Inside a dehumidifier, this wall parts the compressor's bay from the air bay. Heights are from the floor, depths from the cabinet's back. It stands on the base at 106.5 mm, meets the fan deck at 715 mm, and fits between rear and front panels at depths 1 and 228 mm. All four are screwed to it, 10 to 14 mm to the compressor's side of its air face. The base's 1.5 mm edges turn up inside both panels, to 127 mm at the back and 139 mm at the front. The coil deck (height 473, depths 40, 180) and pan supports (210; 52, 132) lie against the air side, held by screws through the wall. Through it pass 9.5 mm tubes at depth/height 63/452, 159/452, 106/262 and 138/262, a 31 mm lagged hose at 143/160, and cables at 200/500 and 200/390. A motor drive, with screws 80 × 156 mm apart, puts its 90 × 120 mm heat sink through at 85/620. A humidity sensor sits on the air side at 200/330, its two screws 44 mm apart in height, and a clamp for the mains cord on the compressor's side at 195/250, its two screws 26 mm apart in depth. These two take 4.2 mm sheet screws, all else 4.8 mm. Fan suction above height 462 should ventilate the compressor's bay. Humid, chlorinated air; 3,000 a year.

One sheet of 1 mm galvanised steel, laser cut, bent and powder coated, serves as wall and post. Flanges 20 mm wide at the back, front and top and a 19 mm foot all turn into the compressor's bay. The air side stays flat, so the decks can lie against it.

Each tube gets a 14 mm hole, which leaves room for a rubber grommet. The hose hole is 31 mm, the size of its lagging, and the cable holes are 20 mm. The heat sink's opening is 92 × 122 mm, 1 mm clear all round, and the drive's own plate covers it.

A single slot of 90 × 8 mm at height 509 lies above the coil deck, where the fans suck. It draws a little air through the compressor's bay, and its small area limits how much air bypasses the coils.

The part in FreeCAD (millimetres):

```python
"""Partition."""

from math import cos, radians, sin

import FreeCAD as App
import Part
from FreeCAD import Vector

T = 1
T_BASE = 1.5
B = 2 * T
PILOT = 3.6
CLEAR = 6
SMALL_PILOT = 3.3
GROMMET_HOLE = 20
PIPE_HOLE = 14
DEPTH = 230
SKIRT = 145
BASE_Z = 105
FLOOR = BASE_Z + T_BASE
Y0, Y1 = T, DEPTH - 2 * T  # the chassis between rear and front panel
BAY_L = -273  # the air bay begins at the partition
COIL_DECK, FAN_DECK = 462, 715
COIL_Z, COIL_H, COIL_Y = 208.5, 250, (52, 127)  # condenser, evaporator
TUBE_PITCH = 25
ROW = 21.65
TUBE_Z = [COIL_H - TUBE_PITCH / 4 - i * TUBE_PITCH / 2 for i in range(2 * COIL_H // TUBE_PITCH)]
CONDENSER_TUBES = [((row + 0.5) * ROW, z) for row, zs in enumerate([TUBE_Z[::2], TUBE_Z[::-2], TUBE_Z[::2]]) for z in zs]  # three rows, against the air
EVAPORATOR_TUBES = [((1.5 - i % 2) * ROW, z) for i, z in enumerate(TUBE_Z)]  # two rows
TOP_PORT = COIL_Z + TUBE_Z[0]
LOW_PORT = 262
GAS_Y, LIQUID_Y = [[y + tubes[end][0] for y, tubes in zip(COIL_Y, (CONDENSER_TUBES, EVAPORATOR_TUBES))] for end in (0, -1)]
LAG = 6
PAN_Z = 224
DRAIN_Y = 143
DRAIN_Z = 182
HOSE_D = 19
HOSE_DROP = 22
ANGLE_HOLES = 40
PAN_RAIL_Y = 92
RAIL_SCREW = 14
VENT_W = 8
VENT_L = 90
DRIVE_Y, DRIVE_Z, SINK, DRIVE_HOLES = 85, 620, (90, 120), (80, 156)
SENSOR_HOLES = 44
CLAMP_HOLES = 26
GLAND, HUMIDITY = (-318, 195), (BAY_L, 200, 330)
CLAMP_Z = 250

# places on the upright wall, as (y, z)
WALL_GROMMETS = [(200, z) for z in (500, 390)]
PIPE_GROMMETS = [(y, z) for ys, z in ((GAS_Y, TOP_PORT), (LIQUID_Y, LOW_PORT)) for y in ys]
DRIVE_SCREWS = [(DRIVE_Y + s * DRIVE_HOLES[0] / 2, DRIVE_Z + k * DRIVE_HOLES[1] / 2) for s in (-1, 1) for k in (-1, 1)]
DECK_SCREWS = [(y, COIL_DECK + 11) for y in (40, 180)]
RAIL_SCREWS = [(PAN_RAIL_Y + s * ANGLE_HOLES, PAN_Z - RAIL_SCREW) for s in (-1, 1)]
CLAMP_SCREWS = [(GLAND[1] + s * CLAMP_HOLES / 2, CLAMP_Z) for s in (-1, 1)]
HUMIDITY_SCREWS = [(HUMIDITY[1], HUMIDITY[2] + s * SENSOR_HOLES / 2) for s in (-1, 1)]

X, Y, Z = Vector(1, 0, 0), Vector(0, 1, 0), Vector(0, 0, 1)


def flange(a, b, width):
    """A bend and a leg, away from the air bay, along the wall's edge from a to b, both (y, z)."""
    start = Vector(BAY_L - T, *a)
    run = Vector(BAY_L - T, *b) - start
    inward = run.cross(X).normalize()
    c, s = cos(radians(45)), sin(radians(45))

    def p(u, v):
        return start + X * u + inward * v

    edges = [
        Part.LineSegment(p(0, 0), p(T, 0)),
        Part.Arc(p(T, 0), p(B * c - T, -B * s), p(-T, -B)),
        Part.LineSegment(p(-T, -B), p(T - width, -B)),
        Part.LineSegment(p(T - width, -B), p(T - width, -T)),
        Part.LineSegment(p(T - width, -T), p(-T, -T)),
        Part.Arc(p(-T, -T), p(T * c - T, -T * s), p(0, 0)),
    ]
    return Part.Face(Part.Wire([e.toShape() for e in edges])).extrude(run)


def holes(axis, points, d):
    """Round holes through the sheet at each place."""
    return [Part.makeCylinder(d / 2, 8, Vector(*p) - axis * 4, axis) for p in points]


def wall_holes(places, d):
    """Round holes through the upright wall at each (y, z)."""
    return holes(X, [(BAY_L - T, y, z) for y, z in places], d)


# An upright wall with a foot, a top flange, and back and front flanges that begin above the base's upturned edges
y0, y1 = Y0 + B, Y1 - B
low, high = FLOOR + B, FAN_DECK - B
wall = Part.makeBox(T, y1 - y0, high - low, Vector(BAY_L - T, y0, low))
wall = wall.multiFuse([
    flange((y0, SKIRT), (y0, high), 20),
    flange((y1, high), (y1, SKIRT), 20),
    flange((y1 - 20, low), (y0 + 20, low), 20 - T),
    flange((Y0 + 20, high), (Y1 - 20, high), 20),
]).removeSplitter()

# Screw holes in the flanges: rear, front, fan deck, base
wall = wall.cut(
    holes(Y, [(BAY_L - 10, Y0, z) for z in (639, 404, 157)], PILOT)
    + holes(Y, [(BAY_L - 10, Y1, z) for z in (300, 600)], PILOT)
    + holes(Z, [(BAY_L - 12, y, FAN_DECK) for y in (50, 170)], PILOT)
    + holes(Z, [(BAY_L - 14, y, FLOOR) for y in (65, 185)], PILOT)
)

# Holes in the upright wall
wall = wall.cut(
    wall_holes(DRIVE_SCREWS, PILOT)
    + wall_holes(DECK_SCREWS + RAIL_SCREWS, CLEAR)
    + wall_holes(HUMIDITY_SCREWS + CLAMP_SCREWS, SMALL_PILOT)
    + wall_holes(PIPE_GROMMETS, PIPE_HOLE)
    + wall_holes([(DRAIN_Y, DRAIN_Z - HOSE_DROP)], HOSE_D + 2 * LAG)
    + wall_holes(WALL_GROMMETS, GROMMET_HOLE)
)

vent_x, vent_z = BAY_L - T - 4, COIL_DECK + 47
r = VENT_W / 2
left, right = DRIVE_Y - VENT_L / 2 + r, DRIVE_Y + VENT_L / 2 - r
a, b = Vector(vent_x, left, vent_z - r), Vector(vent_x, right, vent_z - r)
c, d = Vector(vent_x, right, vent_z + r), Vector(vent_x, left, vent_z + r)
outline = [
    Part.LineSegment(a, b),
    Part.Arc(b, Vector(vent_x, right + r, vent_z), c),
    Part.LineSegment(c, d),
    Part.Arc(d, Vector(vent_x, left - r, vent_z), a),
]
vent = Part.Face(Part.Wire([e.toShape() for e in outline])).extrude(X * 8)

width, height = SINK[0] + 2, SINK[1] + 2
opening = Part.makeBox(8, width, height, Vector(BAY_L - T - 4, DRIVE_Y - width / 2, DRIVE_Z - height / 2))
opening = opening.makeFillet(1, [e for e in opening.Edges if e.BoundBox.XLength > 7])  # the drive's heat sink stands in the air stream

result = wall.cut([vent, opening])
Part.show(result)
```
